- Holds the foot of the post that carries a serving robot's drinks tray. The post leans 7° forward.
- Datum: the post's foot, on its axis; distances run up the axis.
- Post: tube, 25 mm outside and 23 inside. The rear of its foot has a notch 3.2 wide and 4.4 high. At 12 mm it has a 6.2 hole in the rear wall and a 10.5 hole in front, for an M6 screw with a 10 mm head that draws the rear wall backwards. The screw's nut, an M6 weld nut 5 mm high, is welded to the outside of the socket, behind its rear hole.
- A 3 mm sensor lead leaves through the post's foot, about 8 mm off the axis.
- Base: a level 3 mm steel flange, bored to suit, whose underside crosses the axis 35 mm up. The plate beneath has a slot 33 wide and 41 long.
- Load: a 50 N push on the tray, 510 mm up.
- 2,000 a year.

The post has to stand firm, always face the same way and come out again. The socket is turned from mild steel tube, which welds to the flange. At 30 mm outside it passes the 33 mm slot, and the 25.2 bore leaves a 2.4 mm wall. At the flange the push gives 50 N x 0.475 m = 24 N m, or at most 18 N/mm².

The bore is 57 mm deep. Its 0.2 mm of play would let the tray move about 1.7 mm either way, until the screw pulls the post against the rear wall. The post stands on a shoulder left by a 22 mm hole through the 3 mm floor, which also lets the lead out.

A 3 mm hole, 2 mm above the shoulder, takes a pin that finds the post's notch. At 12 mm the rear hole is 6.2, for the screw's thread, and the front one 10.5, so that the head passes and bears inside the post. The mouth has a 0.8 mm chamfer.

CAD program (CadQuery, mm):

```python
"""Post socket."""

import cadquery as cq

SOCKET_D = 30
SOCKET_BORE = 25.2
SOCKET_L = 57
CROSS_BOLT_AT = 12
SOCKET_FLOOR = 3
SOCKET_WAY = 22
POST_PIN_D = 3
POST_PIN_AT = 2
SOCKET_CHAMFER = 0.8
CROSS_BOLT_HOLE = 6.2
HEAD_HOLE = 10.5


def rod(z, d, length):
    return cq.Workplane("XZ", origin=(0, 0, z)).circle(d / 2).extrude(length)


def bolt_holes():
    """The bolt goes in from the front, through the near walls; its head clamps the post's far wall to the socket's."""
    return rod(CROSS_BOLT_AT, CROSS_BOLT_HOLE, -SOCKET_D).union(rod(CROSS_BOLT_AT, HEAD_HOLE, SOCKET_D))


socket = (
    cq.Workplane("XY", origin=(0, 0, -SOCKET_FLOOR))
    .circle(SOCKET_D / 2)
    .circle(SOCKET_WAY / 2)
    .extrude(SOCKET_FLOOR + SOCKET_L)
    .faces(">Z")
    .workplane()
    .hole(SOCKET_BORE, SOCKET_L)
    .faces(">Z")
    .edges(cq.selectors.RadiusNthSelector(0))
    .chamfer(SOCKET_CHAMFER)
    .cut(bolt_holes())
    .cut(rod(POST_PIN_AT, POST_PIN_D, -SOCKET_D))
)

result = socket
```
